- Guides a 23.95 mm steel rod into an air cylinder and seals it at up to 6 bar, over a 50 mm stroke once a minute each way.
- Sits in a housing bore of 32 mm, 22 mm long, and goes in from the cylinder side. The cylinder behind it is 40 mm across.
- At the step between the two bores the housing has a space for a 1.5 mm O-ring, which needs a 32 mm surface inside it. Its mouth is 35.4 mm wide.
- Air enters the cylinder through a 4.2 mm cross hole centred 3 mm behind that step, and must get past.
- The piston's buffer stops on the rear face, 36 mm behind the front one, with up to 754 N.
- Worst side load 2.3 kN at the front end, with the rod at rest.
- 800 a year. Grease is allowed here.

Tin bronze runs well on a greased steel rod. The front land is 19 mm long, so 2.3 kN over 24 x 19 mm averages about 5 MPa, at rest. Behind it a 6 mm wide groove stores grease.

The front 22 mm are turned to 32.03 mm for a light press fit, with a 2 mm lead-in. The rod seal sits further back, in a 28.2 mm groove that squeezes a 2.5 mm cord by 15%. Inside a 32 mm body that groove would leave only 1.9 mm of wall, so the rear 14 mm is a 37 mm head, which leaves 4.4 mm.

The head also seats on the housing step outside the O-ring's 35.4 mm mouth, and takes the piston's stop there. In the 40 mm cylinder it leaves 1.5 mm all round for the air. Seat, bore and grooves come from one chucking, so the rod runs true.

The part in build123d (millimetres):

```python
"""Guide bush."""

from build123d import *

edge_break = 0.5
rod_d = 24
lead, lead_rise = 2, 0.7  # lead-in for seals
bush_d, bush_l, bush_grip, bush_head_d, bush_head_t = 32, 22, 0.03, 37, 14
rod_groove, grease_groove = (28.2, 29, 3.3), (25.5, 19, 6)  # grooves: root diameter, start, width


def holes(plane, places, d, depth):
    """Round holes from a plane; a negative depth goes against its normal."""
    with BuildPart(mode=Mode.PRIVATE) as tool:
        with BuildSketch(plane):
            with Locations(*places):
                Circle(d / 2)
        extrude(amount=depth)
    add(tool.part, mode=Mode.SUBTRACT)


def turned(profile, grooves=()):
    """A body about Z from (diameter, z) corners, with grooves in its outside."""
    with BuildPart(mode=Mode.PRIVATE) as body:
        with BuildSketch(Plane.XZ):
            with BuildLine():
                Polyline([(d / 2, z) for d, z in profile], close=True)
            make_face()
            for root, start, width in grooves:
                with Locations((root / 2, start)):
                    Rectangle(root, width, align=Align.MIN, mode=Mode.SUBTRACT)
        revolve(axis=Axis.Z)
    return body.part


bush_end, bush_seat = bush_l + bush_head_t, bush_d + bush_grip
bush_outside = [(bush_seat - 2 * lead_rise, 0), (bush_seat, lead), (bush_seat, bush_l), (bush_head_d, bush_l), (bush_head_d, bush_end)]
bush_inside = [(rod_d, bush_end), (rod_d, edge_break), (rod_d + 2 * edge_break, 0)]

with BuildPart() as bush:
    add(turned(bush_outside + bush_inside))
    for root, start, width in (grease_groove, rod_groove):
        holes(Plane.XY.offset(start), [(0, 0)], root, width)

result = bush.part
```
